- Holds a cable saddle inside a robot's base, so that cables and connector plate draw out together.
- Datum: the plate's inner face is z = 0, z pointing into the base; y = 0 is a level line on it; x runs across.
- Fixing: two M4 screws come through the plate at x = 0, y = −21 and −38, with 4 mm of thread to spare.
- Saddle: 54 × 18 mm, hung facing down, its seat at y = −4. Its M4 screws enter from below at z = 95, x = −27 and +13.
- A circuit board stands 15 mm off the plate, its top edge at y = −5.5. The base's opening ends at y = +1.5.
- Cable tug: 60 N in any direction.
- Dry; 1,000 a year.

The carrier has to pass between the board's top edge and the rim of the opening, a gap of 7 mm. A flat shelf of 4 mm sheet with its top at y = 0 leaves 1.5 mm on both sides. One bend turns it down into a 46 mm foot, which fits into the 15 mm behind the board.

The strip is 20 mm wide and spreads at its end to 54 × 18 mm, the saddle's own outline, set 7 mm to one side to follow the screws. Both pairs of holes are tapped M4 in the sheet, because nobody can hold a nut there.

The worst tug is along y at the saddle. It gives 60 × 95 = 5,700 N mm, and at the first foot screw 16 mm of width remain: 5,700 / 42.7 = 134 MPa, against 235 for S235. The blank is laser-cut, bent, tapped and zinc-plated.

The part in FreeCAD (millimetres):

```python
"""Saddle carrier."""

import FreeCAD as App
import Part
from FreeCAD import Vector
from math import sin, tan

CARRIER_T = 4
CARRIER_W = 20
CARRIER_FOOT = 46
CARRIER_SCREWS = [(0, -21), (0, -38)]
CARRIER_SADDLE = (7, 95)
BAR = (120, 18, 4)
SADDLE_SCREWS = 40
SADDLE_LONG = 54


def tapped(at, into, screw, depth):
    return Part.makeCylinder(screw / 2, depth, at, into)


def rounded(*points):
    """A polygon of (u, v) or (u, v, corner radius)."""
    corners = [Vector(p[0], p[1], 0) for p in points]
    starts, ends, edges = [], [], []
    for k, p in enumerate(points):
        corner = corners[k]
        if len(p) == 2:
            starts.append(corner)
            ends.append(corner)
            continue
        radius = p[2]
        before = (corners[k - 1] - corner).normalize()
        after = (corners[(k + 1) % len(corners)] - corner).normalize()
        half = before.getAngle(after) / 2
        starts.append(corner + before * (radius / tan(half)))
        ends.append(corner + after * (radius / tan(half)))
    for k, p in enumerate(points):
        edges.append(Part.LineSegment(ends[k - 1], starts[k]).toShape())
        if len(p) == 3:
            inward = (starts[k] + ends[k]) * 0.5 - corners[k]
            half = (starts[k] - corners[k]).getAngle(inward)
            middle = corners[k] + inward.normalize() * (p[2] / sin(half) - p[2])
            edges.append(Part.Arc(starts[k], middle, ends[k]).toShape())
    return Part.Face(Part.Wire(edges))


CARRIER_CUTS = [tapped(Vector(x, y, 0), Vector(0, 0, 1), 4, CARRIER_T) for x, y in CARRIER_SCREWS]
CARRIER_CUTS += [tapped(Vector(s * SADDLE_SCREWS / 2 - CARRIER_SADDLE[0], -CARRIER_T, CARRIER_SADDLE[1]), Vector(0, 1, 0), 4, CARRIER_T)
                 for s in (1, -1)]


def carrier_head():
    """The carrier's wide end, round the saddle's screws."""
    neck, half, (left, right) = CARRIER_W / 2, BAR[1] / 2, [s * SADDLE_LONG / 2 - CARRIER_SADDLE[0] for s in (-1, 1)]
    return rounded((-neck, -2 * half), (neck, -2 * half), (neck, -half, 3), (right, -half, 3), (right, half, 3), (left, half, 3), (left, -half, 3),
                   (-neck, -half, 3))


t, reach = CARRIER_T, CARRIER_SADDLE[1]

angle = rounded((-CARRIER_FOOT, 0), (0, 0, 2 * t), (0, reach), (-t, reach), (-t, t, t), (-CARRIER_FOOT, t))
angle.Placement = App.Placement(Vector(-CARRIER_W / 2, 0, 0), App.Rotation(Vector(1, 1, 1), 120))
carrier = angle.extrude(Vector(CARRIER_W, 0, 0))

head = carrier_head()
head.Placement = App.Placement(Vector(0, 0, reach), App.Rotation(Vector(1, 0, 0), 90))
carrier = carrier.fuse(head.extrude(Vector(0, -t, 0))).removeSplitter()

carrier = carrier.cut(CARRIER_CUTS)

result = carrier
Part.show(result)
```
